- Supports the undriven end of a robot's roller brush.
- The brush sits on a square aluminium tube, 25 mm outside with 2 mm walls. The tube ends 9 mm short of the head's end plate and has a 6.2 mm cross hole 15.5 mm from that plate.
- The plate is 8 mm thick. Its inner 6 mm hold a bearing, 12 × 24 mm; nothing may stand out beyond the plate's outer face.
- No torque passes here. At the drive's peak, half the brush's weight and drag load it with about 75 N.
- It must allow for small errors in the tube's length.
- Runs at 250 rpm in wash water.
- Needed: 300 a year.

With no torque to pass, the plug can be round. At 20.8 mm it fits between the four walls of the 21 mm square bore closely enough to centre the tube, and the whole outline comes off a lathe. Only the M5 cross thread needs a jig.

The plug is 30 mm long, to hold the tube straight. A 25 mm collar overlaps the middle of the tube's four walls; the bore's corners stay open, so wash water gets in and drains out again. The collar stands 1 mm off the tube's end. That gap and the tube's 6.2 mm holes let the stub settle against its bearing before two M5 screws fix it.

A 15 mm neck bears on the inner ring alone. The 12.01 mm journal is a light press in the bearing and ends 1 mm inside the plate's outer face. Its diameter comes from the bearing; 75 N would need far less. Stainless 303, passivated, suits the wash water.

The part in CadQuery (millimetres):

```python
"""Idle stub, along z: the plug lies below z = 0, and the end plate's inner face is at z = 8."""

import cadquery as cq

MOTOR_SHAFT = 12
BEARING_GRIP = 0.01
BEAM_HALF = 570
ARM_T = 8
TUBE_SIDE, TUBE_WALL, TUBE_BOLT, STUB_X, STUB_PLUG = 25, 2, 7.5, 562, 30

STUB_SEAT = BEAM_HALF - STUB_X
PLUG_FIT = TUBE_SIDE - 2 * TUBE_WALL - 0.2


def make_idle_stub():
    seat, end = MOTOR_SHAFT + BEARING_GRIP, STUB_SEAT + ARM_T - 1
    plug = cq.Workplane("XY").circle(PLUG_FIT / 2).extrude(-STUB_PLUG).faces("<Z").edges().chamfer(1)
    collar = cq.Workplane("XY").circle(TUBE_SIDE / 2).extrude(3).faces(">Z").edges().chamfer(0.5)
    shoulder = cq.Workplane("XY").circle(15 / 2).extrude(STUB_SEAT)
    journal = cq.Workplane("XY").circle(seat / 2).extrude(end).faces(">Z").edges().chamfer(0.6)
    bolt = cq.Workplane("XZ", origin=(0, 0, -TUBE_BOLT)).circle(2.5).extrude(TUBE_SIDE, both=True)
    return plug.union(collar).union(shoulder).union(journal).cut(bolt)


result = make_idle_stub()
```
